Two pads lie side by side in the roof rack of a wooden display truck, to suggest padding for luggage and to break up the roof as seen from above. The roof under them is a cylinder of 302 mm radius with its axis along the truck. The rack is 84 mm wide and 72 mm long inside; from its middle, each pad is centred 13 mm to the rear and 16.5 mm to one side, tilted to lie on the arch. A hand may press on a pad with 30 N. They are painted, live indoors, and 1,000 are needed a year.

Each pad has 33 mm of width before it meets its neighbour, so I make it 31 mm, which leaves a 2 mm line between them. At 36 mm long it stops 5 mm short of the rack's rear rail. The corners are rounded to 5 mm, like a cushion.

A flat underside would touch the arch along one line and stand 0.4 mm off at the edges, too much for a thin glue film. So the pad is routed from 4 mm plywood with its underside hollowed to the roof's radius. The hollow runs out at both ends, which keeps the cut simple. The pad is 3 mm thick in the middle and 3.4 mm at the long edges. With the roof behind its whole area, the hand only compresses it.

The part in OpenSCAD (millimetres):

```openscad
// Rack pad. The underside is hollowed to the roof. The origin is the middle of the hollow.

$fn = 96;

THIN = 3;
PANEL = 4;
ROOF_W = 98;
ROOF_EDGE = 4;
ROOF_CROWN = 8;
ROOF_RISE = ROOF_CROWN - ROOF_EDGE;
ROOF_R = (ROOF_W^2 / 4 + ROOF_RISE^2) / (2 * ROOF_RISE);
PAD_W = 31;
PAD_L = 36;
PAD_R = 5;

module roof() {
    translate([0, 0, -ROOF_R])
        rotate([90, 0, 0])
            cylinder(r = ROOF_R, h = PAD_L + 2, center = true, $fn = 1440);
}

module pad() {
    difference() {
        translate([0, 0, THIN - PANEL])
            linear_extrude(PANEL)
                offset(r = PAD_R)
                    square([PAD_W - 2 * PAD_R, PAD_L - 2 * PAD_R], center = true);
        roof();
    }
}

pad();
```
